The whole motor is built round this tube, which lines up a 3 mm shaft turning at 12,400 rpm and carries the stator. Heights count from the fan's outlet face: two 3 x 8 x 4 mm ball bearings sit at 3 to 7 mm and 20.5 to 24.5 mm, a plastic seat is moulded round the lower end from 2.8 to 6.85 mm, a circuit board with an 11.3 mm hole lies at 7 to 8 mm, and a laminated core of 10.1 mm bore is to rest at 13.5 mm and ends at 23.3 mm. The bearings' outer rings, 6.8 mm inside, are pressed towards each other with up to 4.4 N; 200,000 tubes are needed yearly for service in 60 °C air.

Both bearings must share one axis, so I make the tube in metal and don't rely on the moulding. Brass C360 turns quickly and cleanly from bar and doesn't disturb the stator's field.

Each end has an 8 mm seat. Between them the bore narrows to 7 mm, leaving two 0.5 mm shoulders at 7 and 20.5 mm. They touch only the outer rings, which are 6.8 mm inside, and so take the axial load without rubbing on the shields.

Outside, the tube is 10 mm in diameter for the core, with room for adhesive. Below 13.5 mm it steps to 11 mm. That step sets the core's height, still passes through the board, and leaves a 1.5 mm wall where the plastic shrinks on.  Chamfers of 0.2 mm lead the bearings in.

The part in CadQuery (millimetres):

```python
"""Bearing tube."""

import cadquery as cq

BEARING_D = 8
BEARING_W = 4
BEARING_ZS = (3, 20.5)
TUBE_D, TUBE_FOOT_D, TUBE_BORE, TUBE_Z, TUBE_CHAMFER = 10, 11, 7, (2.8, 24.5), 0.2
CORE_Z = 13.5

foot, seat, c = TUBE_FOOT_D / 2, BEARING_D / 2, TUBE_CHAMFER
(low, high), shoulders = TUBE_Z, (BEARING_ZS[0] + BEARING_W, BEARING_ZS[1])
tube = (
    cq.Workplane("XZ")
    .polyline([
        (seat + c, low), (foot, low), (foot, CORE_Z), (TUBE_D / 2, CORE_Z),
        (TUBE_D / 2, high - c), (TUBE_D / 2 - c, high), (seat + c, high), (seat, high - c),
        (seat, shoulders[1]), (TUBE_BORE / 2, shoulders[1]),
        (TUBE_BORE / 2, shoulders[0]), (seat, shoulders[0]), (seat, low + c),
    ])
    .close()
    .revolve(360, (0, 0, 0), (0, 1, 0))
)

result = tube
```
